A cable adjuster must click and stay set on a vibrating handlebar; this spring does it. Datum: a flat pad on the bracket, square to the adjuster's axis, with an M3 thread 14.2 mm above that axis.

The adjuster carries a hexagonal barrel, 14 mm across flats, with corners turned to 15 mm and its inner end chamfered at 45° down to 12.2 mm diameter. Fully in, the barrel starts 5 mm out from the pad, and a hollow in the wheel ends 20.5 mm out. Over the next 11 mm of outward travel the spring must stay on the barrel and never touch the thread behind it. If the adjuster is unscrewed completely, it must go back in under the spring.

Press with 15 to 20 N on a flat. The channel along the bracket is 7.6 mm wide. Water and mud get in. 20,000 a year.

Only 7.6 mm of width and little height are free, so a leaf fits better than a coil with a ball, and mud can't jam it in a bore. It is stamped from hard 301 stainless strip, 0.6 × 7 mm, and bent on a multi-slide.

A short foot takes the M3 screw. The arm bears 17.3 mm from the pad, far enough out to stay on the barrel for the whole 11 mm. Its tip turns up at 45°, so a returning barrel lifts it, and ends 20.2 mm out, just inside the wheel's hollow.

It is bent 6° steeper than it sits when fitted. I estimate that this gives 17 N, to be measured. At the foot that means 17 × 17 / 0.42 = 690 MPa, and more as a corner passes, hence the hard strip. The bends have an inside radius of 2.4 mm, four thicknesses, so that it doesn't crack.

The model, in FreeCAD:

```python
"""Detent spring, drawn as fitted; when free, its arm slopes 11 degrees, not 5.

The origin lies on the pad, at the screw's axis; x runs outward along the adjuster, z away from it.
"""

import math

import FreeCAD as App
import Part
from FreeCAD import Vector

M3_CLEAR = 3.2
LEAF_T, LEAF_W, LEAF_BEND_R, LEAF_CORNER_R = 0.6, 7, 2.4, 0.8
LEAF_TOP, LEAF_FOOT, LEAF_ARM, LEAF_TIP = 3.2, 3, 14.4, 1  # its straight lengths
LEAF_SLOPE = 5
LEAF_RAMP = 45


def bend_point(centre, radius, heading, along=0):
    """Point where a bend reaches a heading, then a straight length further on."""
    a = math.radians(heading)
    return centre + Vector(
        radius * math.sin(a) + along * math.cos(a),
        0,
        -radius * math.cos(a) + along * math.sin(a),
    )


def bend(centre, radius, start, end):
    """Arc of a bend from one heading to another."""
    return Part.Arc(
        bend_point(centre, radius, start),
        bend_point(centre, radius, (start + end) / 2),
        bend_point(centre, radius, end),
    )


inner, outer = LEAF_BEND_R, LEAF_BEND_R + LEAF_T
side = -LEAF_W / 2
root = Vector(outer, side, -LEAF_FOOT)  # bend centres
heel = bend_point(root, 0, -LEAF_SLOPE, LEAF_ARM)

top_outer = Vector(0, side, LEAF_TOP)
top_inner = Vector(LEAF_T, side, LEAF_TOP)
tip_outer = bend_point(heel, outer, LEAF_RAMP, LEAF_TIP)
tip_inner = bend_point(heel, inner, LEAF_RAMP, LEAF_TIP)

profile = [
    Part.LineSegment(top_outer, bend_point(root, outer, -90)),
    bend(root, outer, -90, -LEAF_SLOPE),
    Part.LineSegment(
        bend_point(root, outer, -LEAF_SLOPE), bend_point(heel, outer, -LEAF_SLOPE)
    ),
    bend(heel, outer, -LEAF_SLOPE, LEAF_RAMP),
    Part.LineSegment(bend_point(heel, outer, LEAF_RAMP), tip_outer),
    Part.LineSegment(tip_outer, tip_inner),
    Part.LineSegment(tip_inner, bend_point(heel, inner, LEAF_RAMP)),
    bend(heel, inner, LEAF_RAMP, -LEAF_SLOPE),
    Part.LineSegment(
        bend_point(heel, inner, -LEAF_SLOPE), bend_point(root, inner, -LEAF_SLOPE)
    ),
    bend(root, inner, -LEAF_SLOPE, -90),
    Part.LineSegment(bend_point(root, inner, -90), top_inner),
    Part.LineSegment(top_inner, top_outer),
]
leaf = Part.Face(Part.Wire([c.toShape() for c in profile])).extrude(Vector(0, LEAF_W, 0))
leaf = leaf.makeFillet(
    LEAF_CORNER_R, [e for e in leaf.Edges if abs(e.Length - LEAF_T) < 0.01]
)
leaf = leaf.cut(Part.makeCylinder(M3_CLEAR / 2, 1, Vector(0, 0, 0), Vector(1, 0, 0)))

result = leaf
Part.show(result)
```
